- Top of a cookie press's head; holds the hand lever's pivot.
- Datum: rim seat z = 0, head's axis x = y = 0, handle towards +x.
- Neck below: 50 mm across, with a locating step 47.4 mm wide and 1.2 mm high. Its inside narrows from about 45 mm at z = 0 to 38 mm at the deck.
- Fixing: four 3.5 mm screws rise at (±5, ±14) from a deck at z = −11.5 and stand 14.5 mm above it.
- Pivot: 4 × 32 mm dowel across the head at x = −10.5, z = −2.5. The neck stops it endways.
- Lever: up to 20 mm wide, from x = −19 to 22 within the cap. It swings down 20° and sinks over the rim behind it.
- Stop: a 3 mm pin in the lever, 26 mm long, must be caught from above at x = 11.5, z = −1.7.
- Load: 530 N upwards on the pivot.
- 200,000 a year, washed by hand.

The cap looks like a cover but works as a bracket, so it is moulded in PC-ABS, and the load path is kept short.

A frame runs round the lever's slot. Its sides reach down as two lugs, 3.7 mm thick at the pivot, which gives 530 / (2 × 4 × 3.7) = 18 MPa under the dowel when it lies centred. Further back the same sides form half-round seats that catch the stop pin from above.

Four posts, 7.2 mm across, stand on the deck close beside the lugs. The front pair is only 5.5 mm behind the pivot, so the pull goes into the screws and hardly bends the dome. Each post has a stepped hole: 4 mm clear, then a pilot in which the screw bites.

The slot is 21.2 mm wide at its foot. Behind the lever the rim is only 3 mm high, so that the lever can sink over it. A recess 47.6 mm wide centres the cap on the neck. Two side pins in the mould form the pivot holes.

CAD program (CadQuery, mm):

```python
"""Cap."""

from math import cos, radians, sin, sqrt

import cadquery as cq

CAP_Z = 195
DRAFT = 0.75
PLAY = 0.2
CAP_OUT = [(25, 0), (24.8, 1.8), (24.1, 4), (21.9, 7), (18, 9.4), (11, 11.8), (4, 12.9)]
STEP_R = 23.7
STEP_H = 1.2
CAP_IN = [(22.6, STEP_H), (22, 3.3), (20.3, 5.3), (17, 7.2), (10.5, 9.6), (4, 10.5)]
POST_D = 7.2
POST_PILOT_D = 3
POST_PILOT_H = 21
POST_CLEAR_D = 3.8
POST_CLEAR_H = 4
CAP_GRID, BENCH_H = (10, 28), 1.2  # spacing of the four screws that tie the cap to the deck, close to the lever's pivot; the deck's added height under the posts
PIVOT_X = -10.5
PIVOT_Z = 192.5
PIVOT_D = 4
STROKE = 20
LUG_R = 4.3
LOBE_X = 14.5
LOBE_Z = 12.5
LOBE_R = 17
STOP_X = 22
STOP_Z = 0.8
STOP_D = 3
NOSE_R, CAP_SLOT_W = 19, 20.6
CAP_SLOT_R, LIP_Z, BEAM_T, SKIRT_R = 22.5, 3, 4, 21.4  # room for the lever's swing, and the frame that carries it
TRAVEL = LOBE_Z + LOBE_X * sin(radians(STROKE)) - LOBE_Z * cos(radians(STROKE))
CARRIAGE_TOP = PIVOT_Z + LOBE_Z - LOBE_R
DECK_TOP = CARRIAGE_TOP - TRAVEL


def up(z):
    return cq.Workplane("XY", origin=(0, 0, z))


def turned(*outline):
    """A solid about z. The outline lists corners, (r, z); a list among them is a smooth curve."""
    section = cq.Workplane("XZ").moveTo(*outline[0])
    for item in outline[1:]:
        if isinstance(item, list):
            section = section.lineTo(*item[0]).spline(item[1:], includeCurrent=True)
        else:
            section = section.lineTo(*item)
    return section.close().revolve()


def post_pilots(z, grid, length):
    """Stepped holes for four housing screws, entered from below."""
    pilots = up(z).rarray(*grid, 2, 2).circle(POST_PILOT_D / 2).extrude(length, taper=DRAFT)
    clearance = up(z).rarray(*grid, 2, 2).circle(POST_CLEAR_D / 2).extrude(POST_CLEAR_H, taper=DRAFT)
    return pilots.union(clearance)


def cap_slot():
    front_r, back_r, y = CAP_SLOT_R + 0.2, NOSE_R + 0.6, CAP_SLOT_W / 2 + 0.3
    x0, x1 = -sqrt(back_r**2 - y**2), sqrt(front_r**2 - y**2)
    plan = (
        cq.Sketch()
        .segment((x0, -y), (x1, -y))
        .arc((x1, -y), (front_r, 0), (x1, y))
        .segment((x1, y), (x0, y))
        .arc((x0, y), (-back_r, 0), (x0, -y))
        .assemble()
        .vertices("<X")
        .fillet(1.2)
        .reset()
        .vertices(">X")
        .fillet(3)
        .reset()
    )
    return up(-13).placeSketch(plan).extrude(28, taper=DRAFT)


def cap_notch():
    """The rim is lower behind the lever."""
    return (
        up(LIP_Z)
        .center((NOSE_R + 30) / 2, 0)
        .rect(30 - NOSE_R, CAP_SLOT_W + 0.5)
        .extrude(12, taper=-DRAFT)
    )


pin, beam, lug, deck = PIVOT_Z - CAP_Z, STEP_H + 0.3, CAP_SLOT_W + 2 * BEAM_T, DECK_TOP + BENCH_H - CAP_Z
front, low, stop, seat = (PIVOT_X - LUG_R, pin), (PIVOT_X, pin - LUG_R), PIVOT_X + STOP_X, pin + STOP_Z

# a frame round the slot; its sides reach down as lugs for the pivot pin and seats for the stop pin
collar = (
    cq.Workplane("XZ")
    .moveTo(*front)
    .lineTo(-25, pin)
    .lineTo(-25, 15)
    .lineTo(25, 15)
    .lineTo(25, beam)
    .lineTo(stop + LUG_R + 0.2, beam)
    .lineTo(stop + LUG_R, seat + 0.3)
    .lineTo(stop - LUG_R, seat + 0.3)
    .lineTo(-CAP_GRID[0] / 2, low[1])
    .lineTo(*low)
    .threePointArc((PIVOT_X - LUG_R * sin(radians(45)), pin - LUG_R * cos(radians(45))), front)
    .close()
    .extrude(lug, both=True)
)
stop_pin = cq.Workplane("XZ").center(stop, seat - PLAY).circle(STOP_D / 2 + PLAY).extrude(lug, both=True)
sides = (
    cq.Workplane(cq.Plane((0, 0, 15), (1, 0, 0), (0, 0, -1)))
    .rect(60, lug + PLAY)
    .extrude(25, taper=DRAFT)
)
skirt = turned((SKIRT_R, -10), (SKIRT_R + 0.3, beam), (30, beam), (30, -10))
# four posts stand on the deck and take the screws
posts = up(deck).rarray(*CAP_GRID, 2, 2).circle(POST_D / 2).extrude(15 - deck, taper=-DRAFT)
collar = collar.cut(stop_pin).intersect(sides).cut(skirt).union(posts)

room = turned((0, 0), (STEP_R + 0.1, 0), (STEP_R + 0.1, STEP_H), CAP_IN, (0, CAP_IN[-1][1]))
below = up(deck).box(60, 60, -deck, centered=(True, True, False))
pivot = cq.Workplane("XZ").center(PIVOT_X, pin).circle(PIVOT_D / 2 + 0.05).extrude(lug, both=True)

cap = (
    turned((0, 0), CAP_OUT, (0, CAP_OUT[-1][1]))
    .cut(room.cut(collar))
    .union(collar.intersect(below))
    .cut(cap_slot())
    .cut(cap_notch())
    .cut(pivot)
    .cut(post_pilots(deck, CAP_GRID, POST_PILOT_H - BENCH_H))
)

result = cap
```
